A router's spindle rides on an upright slide, 595 mm long, that runs between grooved wheels. On each edge of the slide a bar has to hold the hardened track those wheels run on.

Datum: the slide's edge face and the centreline of the T-slot in it.
- Fixing: M8 T-nuts in that slot.
- Track: as long as the slide, on the bar's front face, 10.55 mm ahead of the slot's line. Eight M4 screws, 80 mm apart, 9.63 mm out from the edge face.
- Wheels: 30.7 mm across, axles 35.4 mm out. They overlap the bar's front, so it must stay clear of them.
- A lifting spring hooks to an M5 post in the back face, 12 mm from the slide's lower end and 9.5 mm out; it pulls with up to 147 N.
- Wheel load: up to 550 N, front to back.
- One bar must fit either edge. 600 a year.

A straight bar with holes is enough, so it is sawn from 25.4 x 19 mm aluminium flat, counterbored on the mill, tapped in both edges and anodised.

The wheels decide the thickness. Their rims come within 20.05 mm of the slide, and 19 mm leaves 1 mm of air.

Seven M8 screws, 80 mm apart, sit in counterbores 8.2 mm deep, so no head stands out toward the wheels. The M4 track threads lie midway between them. In line with the M8 holes they would break into them, as both cross the middle of the bar. Between two screws a wheel bends the bar by 550 x 80 / 4 = 11 N m, only 6.4 MPa at the M4 hole.

The spring post needs one M5 thread, at the bottom. The bar has one at each end, 8 mm deep, so that it can be turned end for end and serve on the other edge.

The part in build123d (millimetres):

```python
"""Z rail bar."""

from functools import cache
from build123d import *

UP, DOWN, RIGHT, LEFT, BACK, FRONT = (Vector(v) for v in ((0, 0, 1), (0, 0, -1), (1, 0, 0), (-1, 0, 0), (0, 1, 0), (0, -1, 0)))
ON_BASE = (Align.CENTER, Align.CENTER, Align.MIN)
PITCH = {3: 0.5, 4: 0.7, 5: 0.8, 6: 1, 8: 1.25, 10: 1.5, 12: 1.75}
TAP_DRILL = {3: 2.5, 4: 3.3, 5: 4.2, 6: 5, 8: 6.8, 10: 8.5, 12: 10.2}
CLEAR = {3: 3.4, 4: 4.5, 5: 5.5, 6: 6.6, 8: 9, 10: 11, 12: 13}
COUNTERBORE = {6: (11, 6.2), 8: (14, 8.2)}
CELL = 38.1
TRACK_H = 19
TRACK_LAND = 0.8
TRACK_HOLE = 6.35
TRACK_APEX = TRACK_H + TRACK_LAND / 2
SMALL_WHEEL = (9.5, 17, 30.7, 25.4, 11)
WHEEL_PLAY = 0.02
Z_BAR_X = 73.5
SPRING_X = 47.6
SLIDE_L = 595
Z_RAIL_T, Z_RAIL_D, Z_RAIL_BACK, Z_RAIL_SCREWS, Z_TRACK_SCREWS, ANCHOR_END = 19, 25.4, -4.2, (7, 80), (8, 80), 12
Z_TRACK_X = Z_BAR_X - SMALL_WHEEL[3] / 2 - WHEEL_PLAY - TRACK_APEX


def at(origin, z_dir=UP, x_dir=None):
    return Plane(origin=origin, x_dir=x_dir, z_dir=z_dir).location


def spots(z_dir, *points):
    return Locations(*[at(p, z_dir) for p in points])


def row(count, pitch):
    return [pitch * (k - (count - 1) / 2) for k in range(count)]


def tapped_hole(d, depth):
    """A blind thread, with its tap drill going on for two and a half pitches."""
    CounterBoreHole(TAP_DRILL[d] / 2, d / 2, depth, depth + 2.5 * PITCH[d])


def capped_hole(d, depth):
    CounterBoreHole(CLEAR[d] / 2, COUNTERBORE[d][0] / 2, COUNTERBORE[d][1], depth)


@cache
def make_z_rail_bar():
    """Along x; z = 0 lies on the slide's edge, and y = 0 on its slot, with the front toward -y."""
    back = Z_RAIL_BACK + CELL / 2
    with BuildPart() as part:
        with Locations((0, back - Z_RAIL_D / 2)):
            Box(SLIDE_L, Z_RAIL_D, Z_RAIL_T, align=ON_BASE)
        with Locations(*[(x, 0, Z_RAIL_T) for x in row(*Z_RAIL_SCREWS)]):
            capped_hole(8, Z_RAIL_T)
        with spots(FRONT, *[(x, back - Z_RAIL_D, Z_TRACK_X + TRACK_HOLE - CELL) for x in row(*Z_TRACK_SCREWS)]):
            tapped_hole(4, 9)
        with spots(BACK, *[(x, back, SPRING_X - CELL) for x in row(2, SLIDE_L - 2 * ANCHOR_END)]):
            tapped_hole(5, 8)
    return part.part


result = make_z_rail_bar()
```
